A camera head turns on a fixed aluminium drum, 224 mm across and 36 mm high, standing on a flat plate. Two windows in its side let fingers guide the drive belts during assembly. They must be shut against rain and dirt afterwards, and opened again for service.

Heights count from the plate, angles round the drum's axis. Each window is 80 mm wide and 24 mm high, starting at the plate, with middles at 195° and 255°. Above them the drum's side wall is 8 mm thick and can take M4 threads up to height 32 mm. A cable socket's flange begins at 308°.

A stop pin turns with the head, 0.7 mm above the drum's top and out to 114 mm radius. Screw heads 5 mm high stand on the plate from 124 mm radius outward. The lid carries no load. We build ten a year.

One curved strip can cover both windows, so there is a single piece to remove. Nylon powder printing gives it the drum's radius directly, without a forming tool, and PA12 takes paint and rough handling.

The strip is 2 mm thick and fits on the 112 mm radius. It runs from 161° to 289°, at least 13° past the windows at either end and well short of the socket. It stands on the plate and is 35.5 mm high, half a millimetre below the drum's top, so the turning stop pin passes over it.

A thin strip gapes between distant screws. I use seven M4 screws, 19° or 37 mm apart, in a row at height 29.5 mm. There they enter the wall above the windows. Their heads reach a radius of about 116 mm, clear of the screws on the plate. There is no gasket, so the joint sheds rain and dirt but is not watertight.

The part in CadQuery (millimetres):

```python
"""Drum lid."""

import cadquery as cq

CLEAR = {3: 3.4, 4: 4.5, 5: 5.5, 6: 6.6, 8: 9, 10: 11, 12: 13}
DRUM_R = 112
DRUM_H = 36
DRUM_LID_T, DRUM_LID_SPAN, DRUM_LID_Z, DRUM_LID_SCREWS = 2, (161, 128), 29.5, [168 + 19 * k for k in range(7)]

lid = (
    cq.Workplane("XZ")
    .moveTo(DRUM_R, 0)
    .rect(DRUM_LID_T, DRUM_H - 0.5, centered=False)
    .revolve(DRUM_LID_SPAN[1], (0, 0, 0), (0, 1, 0))
    .rotate((0, 0, 0), (0, 0, 1), DRUM_LID_SPAN[0])
)

screw_hole = (
    cq.Workplane("YZ", origin=(DRUM_R + DRUM_LID_T + 1, 0, DRUM_LID_Z))
    .circle(CLEAR[4] / 2)
    .extrude(-6)
)
for angle in DRUM_LID_SCREWS:
    lid = lid.cut(screw_hole.rotate((0, 0, 0), (0, 0, 1), angle))

result = lid
```
